Two HDPE case halves, blow moulded together lying open and flat, need a joint along their 222 mm rear edges. It attaches to each rear wall 2.5 mm from the rim plane, so the two attachments stand 5 mm apart when the rims meet. The lid must swing from flat to shut, 180°, many times in a workshop at -10 to 50 °C. The largest pull comes when someone lifts the open case by its lid: under 0.5 kg, or 5 N. The case may grow by at most 5 mm behind its rear wall. 50,000 sets a year are made to a tight cost.

A pin hinge would add pieces and an assembly step. Since both halves come from one HDPE parison, the mould can pinch a thin web between them in the same shot; flexing it while warm prepares it for bending.

With the attachments 5 mm apart when shut, the natural curve is a half circle of 2.5 mm radius. That sets the free length at π x 2.5 = 7.85 mm, and the web stands 2.7 mm out behind the case.

Thickness is a matter of bending, not of pull. At 0.4 mm the skin strains by 0.4 / (2 x 2.5) = 8 %. The pull is slight: 5 N over 192 x 0.4 mm is below 0.1 MPa. A width of 192 mm guides the lid along most of the edge and ends before the case's round corners. The number of openings it lasts is to be tested.

The model, in FreeCAD:

```python
"""Hinge web, drawn curled by 71°, as it stands with the lid 109° open; it is moulded flat. The origin is the middle of the web."""

import math
import FreeCAD as App
import Part
from FreeCAD import Vector

HINGE_L, HINGE_T, HINGE_DROP, LID_OPEN = 192, 0.4, 2.5, 109
HINGE_W = math.pi * HINGE_DROP
LID_POSE = 180 - LID_OPEN


def web(width, length, thickness, angle):
    """A living hinge, curled by angle."""
    if not angle:
        return Part.makeBox(width, length, thickness, Vector(-width / 2, -length / 2, -thickness / 2))

    radius = length / math.radians(angle)
    half = math.radians(angle / 2)
    outer, inner = radius + thickness / 2, radius - thickness / 2
    y_outer, z_outer = outer * math.sin(half), radius - outer * math.cos(half)
    y_inner, z_inner = inner * math.sin(half), radius - inner * math.cos(half)

    x = -width / 2
    outer_start, outer_end = Vector(x, -y_outer, z_outer), Vector(x, y_outer, z_outer)
    inner_start, inner_end = Vector(x, y_inner, z_inner), Vector(x, -y_inner, z_inner)

    profile = Part.Wire([
        Part.Arc(outer_start, Vector(x, 0, -thickness / 2), outer_end).toShape(),
        Part.LineSegment(outer_end, inner_start).toShape(),
        Part.Arc(inner_start, Vector(x, 0, thickness / 2), inner_end).toShape(),
        Part.LineSegment(inner_end, outer_start).toShape(),
    ])
    return Part.Face(profile).extrude(Vector(width, 0, 0))


angle = LID_POSE

result = web(HINGE_L, HINGE_W, HINGE_T, angle)
Part.show(result)
```
